Under a vacuum chamber, an air cylinder raises wafer pins through a bellows. Two identical spacers hang the cylinder's mounting plate from the flange that seals the lift to the chamber.

- Datum: the flange's underside. The plate's top must lie 128 mm below it and parallel to it, so that the cylinder pushes in line with the lift rod.
- The spacers stand 28 mm to either side of the rod's axis.
- The flange is 10 mm thick, with countersunk holes for M5. The plate is 8 mm thick, with plain 5.5 mm holes.
- Between the spacers, a bellows and rod foot 32 mm in diameter move up and down by 65 mm. Flange and plate end 35 mm from the axis.
- If the lift jams, the cylinder pushes with 295 N.
- The spacers stand in ordinary air.
- One lift per machine has this length, so 120 pieces are needed a year.

Each spacer is a round bar with a thread in both ends, the simplest piece that holds two plates apart and can be unscrewed for service.

Its length matters most. Both ends are faced on the lathe to 128 mm, because a difference between the two pillars would tilt the cylinder against the rod.

The 10 mm diameter follows from the thread, since the load is small. An M5 hole leaves 2.5 mm of wall. A jammed lift pulls each pillar with 295 / 2 = 148 N, and the threaded section of 59 mm² then sees 2.5 MPa. The bar also stays 7 mm clear of the moving foot and within the edges of both plates.

The threads are 14 mm deep. An M5 x 20 through the flange enters 10 mm and an M5 x 16 through the plate 8 mm, so neither bottoms.

Drawn 6061 bar already has the right diameter, so only the ends are machined, with 0.5 mm chamfers. The surface stays bare, since 6061 needs no coating in ordinary air.

CAD program (CadQuery, mm):

```python
"""Long lift pillar. z = 0 is its lower end, on the cylinder's plate; the flange's underside, the brief's datum, is at z = 128."""

import cadquery as cq

LONG_LIFT = {"stroke": 65, "bellows": 110, "top": 26}
LIFT_FOOT_T = 12
LIFT_GAP = 6
d = 10
length = LONG_LIFT["bellows"] + LIFT_FOOT_T + LIFT_GAP
tap = 5
depth = 14

result = (
    cq.Workplane("XY")
    .circle(d / 2)
    .extrude(length)
    .edges("%CIRCLE")
    .chamfer(0.5)
    .cut(cq.Workplane("XY").circle(tap / 2).extrude(depth))
    .cut(cq.Workplane("XY", origin=(0, 0, length - depth)).circle(tap / 2).extrude(depth))
)
```
